We need the sliding pads for an adjustable carriage on a pipe conveyor. The carriage is a flat steel plate, 445 mm long, held 15 mm above a painted steel ramp. Three pads stand in a row along each side, at 160 mm centres. Measured from the carriage's centreline, the ramp ends at 188 mm, a clamp rail starts at 190.5 mm, and the ramp has open holes out to 114 mm. At the top of its travel the carriage overruns the ramp's upper end, and the uppermost pad on each side then hangs 63.5 mm past it.

The carriage moves up to 350 mm, by hand, a few times a day at most; a pad then carries about 2 kN. Clamped, with a pipe landing, it sees up to 13 kN. Abrasive grit is about and nobody will grease the ramp. The plate above may be drilled and tapped to suit, up to 10 mm deep. Pads must be replaceable. We use 720 a year.

The pad must slide dry on paint and carry 13 kN at rest. Acetal does both without grease. I saw it from bar and mill it to 125 × 20 × 15 mm; the thickness is the gap to be filled.

Less the two screw recesses, the face is about 2,340 mm². With all of it on the ramp, that gives 5.6 MPa when clamped and under 1 MPa while sliding. At the top of the travel an uppermost pad keeps only 61.5 mm of its length and one recess on the ramp, about 1,150 mm². The same loads then give 11.3 MPa clamped and 1.7 MPa sliding. Acetal takes about 20 MPa to squeeze by 1%, so it bears both. At 125 mm long, neighbouring pads stay 35 mm apart. The 20 mm width fits at the ramp's edge, well outside its open holes.

Two M5 cap screws, 80 mm apart, hold the pad from its running face, so it can be replaced. Their 10 mm counterbores are 7 mm deep and the heads 5 mm high. The pad can therefore lose 2 mm before steel touches the ramp.

CAD program (build123d, mm):

```python
"""Wear pad. Its running face is z = 0, and looks up."""

from build123d import *

CLEAR = {3: 3.4, 4: 4.5, 5: 5.5, 6: 6.6, 8: 9, 10: 11, 12: 13.5, 14: 15.5, 16: 18}
RAIL_H = 30
SLIDE_W0 = RAIL_H / 2
PAD_L = 125
PAD_W = 20
PAD_SCREW_U = 40
PAD_SINK = 7
TOP = (Align.CENTER, Align.CENTER, Align.MAX)

with BuildPart() as pad:
    Box(PAD_L, PAD_W, SLIDE_W0, align=TOP)
    with GridLocations(2 * PAD_SCREW_U, 0, 2, 1):
        CounterBoreHole(CLEAR[5] / 2, 10 / 2, PAD_SINK)

result = pad.part
```
